Inside the thick plastic handle of a hand drill, this piece fills the middle and ties the outer skin to a steel shaft. All lengths run back from the handle's front plane. The shaft is 9.5 mm in diameter, knurled, and reaches 38 mm in. A ferrule with a 10 mm hole seats on this piece at zero. The skin is moulded over it afterwards; its outside is 19 mm across up to 9.5 mm, 33.5 mm at 19 mm, 24 mm at 31 mm, and 36.5 mm at the rounded end, which closes at 117.5 mm. The skin should be about 3.5 mm thick, and this piece must stay central under its moulding pressure. The shaft passes on 200 N of push and 6.2 N m of twist. Yearly quantity: 30,000.

Polypropylene is cheap, indifferent to damp, and can bond to a skin of the same plastic. The core is injection-moulded straight onto the knurled shaft, so no separate fastening is needed.

From the collar back, its outline follows the handle about 3.5 mm inside. Left solid it would be up to 29.5 mm thick and slow to cool. Five lengthwise slots, 1.7 mm wide, are therefore cut from each side down to a 3 mm central web, and two cross slots relieve the collar. The lengthwise slots fan out by 1.8° as the handle widens, which keeps the ribs between them under 4 mm. The skin later fills the slots and locks in.

A 13 mm sleeve surrounds the shaft and runs forward to zero, where it seats the ferrule. At the rear, the 4.5 mm sprue is left on, so that the second mould can hold the piece at both ends, by shaft and sprue. Stopped level with the handle's end, at 117.5 mm, it would leave that mould nothing to grip. It therefore runs 5 mm further, to 122.5 mm, and is cut off flush once the skin is on.

CAD program (FreeCAD, mm):

```python
"""Handle core, as moulded. Its sprue runs past the handle's end, to hold the core central in the second mould, and is cut off afterwards."""

import math
import FreeCAD as App
import Part
from FreeCAD import Vector

boss_bore = 9.5  # for the steel shaft
ferrule_d = 20
collar_d = 33.5
collar_at = 19
waist_d, waist_at = 24, 31
bulb_d, handle_length = 36.5, 117.5
skin, sleeve_d, core_collar_from, core_web = 3.5, 13, 13, 3
slot_width, collar_slots = 1.7, (17, 22)
slots, slot_fan = 5, 1.8  # along the grip, and the degrees between them
sprue_d = 4.5
sprue_grip = 5  # past the handle's end, for the second mould; cut off flush once the skin is on
insert_depth = 38

origin, x_axis, z_axis = Vector(0, 0, 0), Vector(1, 0, 0), Vector(0, 0, 1)

waist_r, bulb_r = waist_d / 2 - skin, bulb_d / 2 - skin
bulb, end = Vector(handle_length - bulb_d / 2, bulb_r, 0), Vector(handle_length - skin, 0, 0)
apex = waist_at - waist_r * (bulb.x - waist_at) / (bulb_r - waist_r)
outline = Part.makePolygon([
    end,
    Vector(core_collar_from, 0, 0),
    Vector(core_collar_from + 1, ferrule_d / 2, 0),
    Vector(collar_at, collar_d / 2 - skin, 0),
    Vector(waist_at - 4, waist_r, 0),
    bulb,
])
bulb_mid = Vector(bulb.x + bulb_r * math.sqrt(0.5), bulb_r * math.sqrt(0.5), 0)
bulb_arc = Part.Arc(bulb, bulb_mid, end).toShape()
core = Part.Face(Part.Wire(outline.Edges + [bulb_arc])).revolve(origin, x_axis, 360)

draft = 2 * bulb_r * math.tan(math.radians(0.5))  # the slots widen outwards by half a degree a side


def make_slot(x, length, width):
    sections = []
    for z, widening in ((core_web / 2, 0), (core_web / 2 + bulb_r, draft)):
        dx, dy = (length + widening) / 2, (width + widening) / 2
        sections.append(Part.makePolygon([
            Vector(x - dx, -dy, z),
            Vector(x + dx, -dy, z),
            Vector(x + dx, dy, z),
            Vector(x - dx, dy, z),
            Vector(x - dx, -dy, z),
        ]))
    return Part.makeLoft(sections, True, True)


grip_slot = make_slot(insert_depth + skin + handle_length / 2, handle_length, slot_width)
cutters = [make_slot(x, slot_width, bulb_d) for x in collar_slots]
cutters += [
    grip_slot.rotated(Vector(apex, 0, 0), z_axis, slot_fan * (i - (slots - 1) / 2))
    for i in range(slots)
]
for cutter in cutters:
    core = core.cut(cutter).cut(cutter.rotated(origin, x_axis, 180))

sleeve = Part.makeCylinder(sleeve_d / 2, insert_depth + 1, origin, x_axis)
bore = Part.makeCylinder(boss_bore / 2, insert_depth, origin, x_axis)
sprue = Part.makeCylinder(sprue_d / 2, 2 * skin + sprue_grip, Vector(handle_length - 2 * skin, 0, 0), x_axis)

result = core.fuse(sleeve).cut(bore).fuse(sprue).removeSplitter()
Part.show(result)
```
